A 600 A switch blade swings sideways into a jaw made of two equal fingers, one on each face. Please design the finger; both sides of the jaw should take the same part. 18,000 a year.

Measure down from the underside of the copper strap that carries the jaw, and sideways from the blade's middle plane. The strap has an M8 screw 18 mm to each side. The blade is 6.35 mm thick and 38 mm wide, and its tip comes up to 50 mm below the strap. Its leading edge is bevelled to 2.4 mm and may arrive 3.5 mm off to either side. A 10 mm pin, 38 mm down, passes through both fingers, and its spring draws them together with 130 N. Along the blade's path, an arc chamber starts 29 mm behind the blade's centre line.

The pair carries 600 A continuously and 12.5 kA for one second. It works warm for decades and must not lose its grip.

The finger is an angle: a foot under the strap, and a leg 70 mm long that lies on the blade's last 20 mm. It is stamped from 2.28 mm CuCr1Zr, which keeps its spring when warm where plain copper would soften, and silver plated for a low contact resistance.

The leg is 38 mm wide. Two of them carry 600 / (2 × 38 × 2.28) = 3.5 A/mm², and 4.8 A/mm² beside the 10.3 mm hole for the pin. The spring pulls at 38 mm. The foot is clamped, so the leg bows inward above the blade and bears on the blade's end, 50 mm down, and each face gets 130 × 38² × (3 × 50 − 38) / (2 × 50³) = 84 N.

Because the blade comes from the side, the lower end has a wing on each edge, 9 mm long and bent out by 20°. A pair opens to 12.5 mm, so a bevelled edge that is 3.5 mm off still enters. The wings end 28.5 mm from the centre line, just short of the chamber. Having them on both edges lets the same finger, turned round, serve the other side.

The model, in OpenSCAD:

```openscad
// Jaw finger. The blade swings in from the side, so the side edges are flared: a pair finds a blade that is 3.5 off. The blade's middle is x = 0.
// The strap's underside is z = 0, and +z points down from it.

$fn = 96;

CLEAR_8 = 9;  // clearance hole
PIN_HOLE = 10.3;
POST_BOLTS = 36;
BUS_T = 6.35;
PAD_WIDE = 57;
FINGER_T = 2.28;
PRESS_H = 38;
JAW_W = 38;
JAW_L = 70;
JAW_LAND = 40;  // the land lies between the wings
WING_L = 9;
WING_FROM = 44;
LEAD_ANGLE = 20;
eps = 0.01;

function polar(radius, angle, about = [0, 0]) = about + radius * [cos(angle), sin(angle)];

function heading(a, b) = atan2(b[1] - a[1], b[0] - a[0]);

// An arc of the given radius about the centre of the left-hand bend at p; outer is the bend's outside radius.
function bend(a, p, b, radius, outer) =
    let (
        before = heading(a, p),
        turn = (heading(p, b) - before + 540) % 360 - 180,
        centre = polar(outer / cos(turn / 2), before + turn / 2 + 90, p),
        steps = ceil($fn * turn / 360)
    )
    [for (k = [0 : steps]) polar(radius, before - 90 + turn * k / steps, centre)];

// The section of a folded sheet: one face runs through the points, and the metal lies to its left.
// Every bend turns left, with an inside radius of one thickness.
module bent(points, thick) {
    last = len(points) - 1;
    outer = 2 * thick;
    near = [
        points[0],
        for (i = [1 : last - 1]) each bend(points[i - 1], points[i], points[i + 1], outer, outer),
        points[last]
    ];
    far = [
        polar(thick, heading(points[0], points[1]) + 90, points[0]),
        for (i = [1 : last - 1]) each bend(points[i - 1], points[i], points[i + 1], thick, outer),
        polar(thick, heading(points[last - 1], points[last]) + 90, points[last])
    ];
    polygon(concat(near, [for (i = [len(far) - 1 : -1 : 0]) far[i]]));
}

face = BUS_T / 2;
root = [face, JAW_LAND / 2];
tip = polar(WING_L, 90 - LEAD_ANGLE, root);

module finger() {
    difference() {
        union() {
            // upright and foot
            rotate([90, 0, 0])
                linear_extrude(height = JAW_W, center = true)
                    bent([[face, JAW_L], [face, 0], [PAD_WIDE / 2, 0]], FINGER_T);

            // land and wings
            translate([0, 0, WING_FROM])
                linear_extrude(height = JAW_L - WING_FROM)
                    bent([tip, root, [root[0], -root[1]], [tip[0], -tip[1]]], FINGER_T);
        }

        // the strap's screw
        translate([POST_BOLTS / 2, 0, -eps])
            cylinder(d = CLEAR_8, h = FINGER_T + 2 * eps);

        // pin
        translate([0, 0, PRESS_H])
            rotate([0, 90, 0])
                cylinder(d = PIN_HOLE, h = PAD_WIDE);
    }
}

finger();
```
